- Protects a servo motor's oiled shaft end from knocks and damp until the motor is fitted; the customer pulls it off by hand and throws it away.
- Datum: mounting face, z = 0; the shaft points to negative z.
- Shaft end: 22 mm across, from z -55 to a 29.9 mm shoulder at z -8.
- Key: already in place, 8 mm wide, from z -52 to -16, its top 14 mm from the axis.
- The motor's centring spigot ends at z -6 and must not be touched. Its face has an opening of 47 mm round the shaft.
- It must stay on in a shaken carton, on shafts of any h6 size, without tools or tape.
- 20,000 a year, for a few cents each.

Soft, cheap and oil-tolerant for a few weeks: that is LDPE, moulded with a 0.9 mm wall.

Within h6 the shafts differ by only 0.013 mm, but a bore moulded in LDPE varies by a tenth or two: of two plain tight sleeves, one would grip hard and the other fall off. So the bore has 0.15 mm of play all round, and three ribs inside, 20 mm long from the closed end, reach 0.2 mm inside the shaft's surface at that end, and only just to it at the other. They spring the thin wall outward and hold by that.

A ridge along one side, 8.3 mm wide inside, takes the key with 0.15 mm on each flank. At the open end the cap flares into a collar of 41.5 mm, which covers the shaft's shoulder and gives fingernails an edge to pull. It ends at z -6.3, 0.3 mm short of the spigot's face. Pushed on until the shaft's end stops it, it comes level with that face, but lies within the 47 mm opening, 2.75 mm clear all round.

The bore and the ridge widen toward the rim by about half a degree, and the ribs thin out, so the cap comes off its core straight, with no slides in the mould.

CAD program (CadQuery, mm):

```python
"""Shipping cap."""

import math
import cadquery as cq

DRAFT = 1
SHAFT_D = 21.99
SHAFT_OUT = 55
KEY_W = 8
CAP_WALL, CAP_PLAY, CAP_DRAFT, CAP_RIDGE, CAP_COLLAR_D, CAP_CONE_Z, CAP_RIM_Z = 0.9, 0.15, 0.55, 19.3, 41.5, -10, -6.3
CAP_RIBS, CAP_RIB_R, CAP_RIB_L, CAP_GRIP = 3, 1, 20, 0.2  # ribs inside grip the shaft and spring the wall out
CAP_END_Z = -SHAFT_OUT - 0.3


def lean(height, angle=DRAFT):
    return height * math.tan(math.radians(angle))


def cap_shape(wall, end):
    """The cap's outside with its wall, or its inside without."""
    tip, bore = CAP_END_Z - wall, SHAFT_D / 2 + CAP_PLAY + wall
    cone_z, rim_z = CAP_CONE_Z + CAP_WALL - wall, CAP_RIM_Z - wall
    collar = [(CAP_COLLAR_D / 2 - CAP_WALL + wall, rim_z)] + [(CAP_COLLAR_D / 2, end)] * bool(wall)
    body = (
        cq.Workplane("XZ")
        .polyline([(0, tip), (bore, tip), (bore + lean(cone_z - tip, CAP_DRAFT), cone_z), *collar, (0, end)])
        .close()
        .revolve(360, (0, 0, 0), (0, 1, 0))
        .edges("<Z")
        .fillet(0.2 + wall)
    )
    width, depth = KEY_W + 2 * (CAP_PLAY + wall), CAP_RIDGE - CAP_WALL + wall
    growth = 2 * lean(rim_z - tip, CAP_DRAFT)
    ridge = (
        cq.Workplane("XY", origin=(0, depth / 2, tip))
        .rect(width, depth)
        .workplane(offset=rim_z - tip)
        .rect(width + growth, depth + growth)
        .loft()
    )
    return body.union(ridge)


cap = cap_shape(CAP_WALL, CAP_RIM_Z).cut(cap_shape(0, CAP_RIM_Z))

# half-round ribs, their flat side buried in the wall
rib = (
    cq.Workplane("XZ", origin=(0, -(SHAFT_D / 2 - CAP_GRIP + CAP_RIB_R), CAP_END_Z))
    .polyline([(0, 0), (CAP_RIB_R, 0), (CAP_RIB_R - lean(CAP_RIB_L, CAP_DRAFT), CAP_RIB_L), (0, CAP_RIB_L)])
    .close()
    .revolve(180, (0, 0, 0), (0, 1, 0))
)
for i in range(CAP_RIBS):
    cap = cap.union(rib.rotate((0, 0, 0), (0, 0, 1), i * 360 / CAP_RIBS))

result = cap
```
